A sprung swing arm carries each drive wheel of an indoor vehicle and turns on a fixed steel pin. The pin is held at both ends; this part holds one end to a chassis wall.

Measured from the wall's face, along the pin:
- The wall is 5 mm steel, and may be bored.
- The pin is hardened, ground to 19.96 mm, and reaches 4 mm into the wall. It must draw out endways for service.
- Around the pin, centred 8 mm from the face, runs a groove 6.5 mm wide and 17 mm in diameter, for locking it against turning and wandering. Tools reach it from below.
- The arm's 30 mm thrust flange runs 16.5 mm from the face.
- Load across the pin: up to 4 kN.
- The pin's two ends must line up after welding.
- 400 a year.

Alignment after welding decides how this is made. The boss is turned and drilled from S235 bar, welded to its wall, and only then reamed to 20 mm in line with its partner.

A 29.8 mm spigot, 4 mm long, centres it in a hole in the wall and leaves 1 mm of the wall's depth free. The body is 16 mm long, so the arm keeps 0.5 mm of play at this end. Its 40 mm diameter gives the thrust flange a full face. It also leaves 10 mm of metal beside the bore for the M6 set screw that bears in the pin's groove, half way along the body.

Less the chamfers and the pin's groove, spigot and body bear on the pin over about 12 mm. At 4 kN the pressure is 4,000/(20 x 12) = 17 MPa, low for steel on steel that doesn't move. The 0.5 mm chamfers lead the pin in.

The model, in CadQuery:

```python
"""Pivot boss. Welded to a wall, then reamed in line with its twin. Origin: its shoulder; the set screw comes from +x."""

import cadquery as cq

TAB_PLAY = 0.2
PIN_D = 20
BOSS_D = 40
BOSS_LENGTH = 16
BOSS_HOLE_D = 30
BOSS_SPIGOT = 4
LEAD_IN = 0.5

BOSS_FIT_D = BOSS_HOLE_D - TAB_PLAY

boss = (
    cq.Workplane("XY")
    .circle(BOSS_D / 2)
    .extrude(BOSS_LENGTH)
    .faces("<Z")
    .workplane()
    .circle(BOSS_FIT_D / 2)
    .extrude(BOSS_SPIGOT)
    .faces(">Z")
    .workplane()
    .hole(PIN_D)
    .faces("<Z or >Z")
    .edges()
    .chamfer(LEAD_IN)
)

set_screw = cq.Workplane("YZ", origin=(0, 0, BOSS_LENGTH / 2)).circle(6 / 2).extrude(BOSS_D)

result = boss.cut(set_screw)
```
